Four posts hold the upper deck of a small drone above its base plate.

- The deck's underside lies 30 mm above the base plate's top.
- An M3 screw comes through each plate on the post's axis and reaches 6 mm beyond it.
- In a hard knock each post takes up to 30 N sideways at the deck and 40 N along its axis.
- The edge of another plate passes 3 mm from the axis, between 8 and 11 mm above the base.
- Mass counts, as the aircraft flies. Used outdoors in dry weather.
- 2,000 a year.

The passing plate edge settles the diameter: at 5 mm the post clears it by 0.5 mm, where 6 mm would touch. A round post turned from 6061-T6 bar is light and needs no second set-up for flats.

Each end is threaded M3 for 7.5 mm, which takes the 6 mm of screw with room to spare, and drilled to 9.5 mm for the tap. The middle stays solid.

The weakest section is the threaded end, with a 1 mm wall. With both ends held square, 30 N sideways gives 30 × 15 = 450 N mm, or about 42 MPa on 10.7 mm³. The 40 N along the axis adds 3 MPa, and the sum is far below the alloy's yield. Both rims have a 0.2 mm chamfer.

The part in FreeCAD (millimetres):

```python
"""Standoff."""

import math
import FreeCAD as App
import Part
from FreeCAD import Vector

M3_CORE = 2.5
DRILL_POINT = 118
POST_D, POST_THREAD, POST_DRILL = 5, 7.5, 9.5
STANDOFF_L = 30
CHAMFER = 0.2


def point_depth(d):
    return d / 2 / math.tan(math.radians(DRILL_POINT / 2))


def half_section(points):
    """A half section (radius, height) to revolve about z."""
    pts = [Vector(x, 0, z) for x, z in points]
    return Part.Face(Part.makePolygon(pts + pts[:1]))


length = STANDOFF_L

r, core, c = POST_D / 2, M3_CORE / 2, CHAMFER
bore = [(1.5, 0)]
if length > 2 * POST_THREAD:
    bore += [(1.5, POST_THREAD), (core, POST_THREAD)]
if length > 2 * (POST_DRILL + M3_CORE):
    bore += [(core, POST_DRILL), (0, POST_DRILL + point_depth(M3_CORE))]
outline = half_section([(r - c, 0), (r, c), (r, length - c), (r - c, length), *[(x, length - z) for x, z in bore], *bore[::-1]])

result = outline.revolve(Vector(0, 0, 0), Vector(0, 0, 1), 360)
Part.show(result)
```
